Four of these carry the upper half of a meal delivery robot above its base, across an open slot through which a laser scanner looks out. The datum is the top of the base plate, 6 mm thick; the underside of the upper plate, 4 mm thick, lies 170 mm above it. Both plates have a 12 mm hole on the part's axis for locating it, and M8 screws come from outside. Up to 83 mm above the datum, a sliding bumper comes within 9 mm of the axis when it is pushed in. At 125 mm up, the part passes through a 24 mm hole in a cover. Each bears about 125 N, with 45 N more or less when someone leans on the robot, and 20 N sideways. It is visible in the slot, indoors. 4,000 are needed a year.

This is a round column with two diameters, so it is turned from bright bar. Free-cutting steel suits that and the deep threads.

The bumper decides the lower half. With 9 mm to spare from the axis, a 16 mm neck keeps about 1 mm clear, where 22 mm would be struck. The neck ends 85 mm up. Above it the post is 22 mm, which fills the cover's 24 mm hole with 1 mm all round.

Each end has an 11.9 mm spigot for the 12 mm hole. It is 3.5 mm long, so it stays inside even the 4 mm plate and the screw clamps the shoulder. The M8 threads are 18 mm deep.

Strength is no issue: 20 N at the end of a free 170 mm cantilever is 3,400 N mm, about 9 MPa in the tapped neck.

Two flats, 14 mm across, hold the post against a spanner while its screws are tightened. It is powder coated with the ends masked.

The model, in FreeCAD:

```python
"""Post."""

import FreeCAD as App
import Part
from FreeCAD import Vector

HEAVY_PLATE = 6
PITCH = {2: 0.4, 3: 0.5, 4: 0.7, 5: 0.8, 6: 1, 8: 1.25, 16: 1}
POST_D = 22
CHASSIS_Z = 81
DECK_Z = 257
POST_NECK, POST_NECK_TOP, POST_FLATS, POST_FLATS_Z, POST_FLATS_L = 16, 172, 14, 20, 12
POST_HOLE = 12
SPIGOT_L = 3.5
SPIGOT_PLAY = 0.1
CHASSIS_TOP = CHASSIS_Z + HEAVY_PLATE
SIDES = (-1, 1)
DOWN = App.Rotation(Vector(1, 0, 0), 180)


def tapped(d, depth):
    """A blind tapped hole down from z = 0: the thread, and three pitches more of the core drill with its point."""
    core, bottom = (d - PITCH[d]) / 2, -depth - 3 * PITCH[d]
    return turned((0, 0), (0, bottom - 0.36 * core), (core, bottom), (core, -depth), (d / 2, -depth), (d / 2, 0))


def turned(*profile):
    """A solid of revolution about z from (r, z) corners."""
    points = [Vector(r, 0, z) for r, z in profile]
    face = Part.Face(Part.makePolygon(points + points[:1]))
    return face.revolve(Vector(0, 0, 0), Vector(0, 0, 1), 360)


def spigot(hole):
    """Goes from z = 0 into a hole of the plate below, with a lead-in."""
    r = (hole - SPIGOT_PLAY) / 2
    return turned((0, 0), (0, -SPIGOT_L), (r - 0.4, -SPIGOT_L), (r, 0.4 - SPIGOT_L), (r, 0))


POST_L, POST_STEP, POST_THREAD = DECK_Z - CHASSIS_TOP, POST_NECK_TOP - CHASSIS_TOP, 18


def make_post():
    """Its lower half is turned down, clear of the bumper's stroke, and has two spanner flats."""
    neck = Part.makeCylinder(POST_NECK / 2, POST_STEP)
    head = Part.makeCylinder(POST_D / 2, POST_L - POST_STEP, Vector(0, 0, POST_STEP))
    pin = spigot(POST_HOLE)
    top_pin = pin.transformed(App.Placement(Vector(0, 0, POST_L), DOWN).toMatrix())
    post = neck.multiFuse([head, pin, top_pin]).removeSplitter()

    thread = tapped(8, POST_THREAD)
    cuts = [
        thread.translated(Vector(0, 0, POST_L + SPIGOT_L)),
        thread.transformed(App.Placement(Vector(0, 0, -SPIGOT_L), DOWN).toMatrix()),
    ]
    for s in SIDES:
        corner = Vector(-POST_NECK / 2, s * (POST_FLATS / 2 + 1) - 1, POST_FLATS_Z - POST_FLATS_L / 2)
        cuts.append(Part.makeBox(POST_NECK, 2, POST_FLATS_L, corner))
    return post.cut(cuts)


result = make_post()
Part.show(result)
```
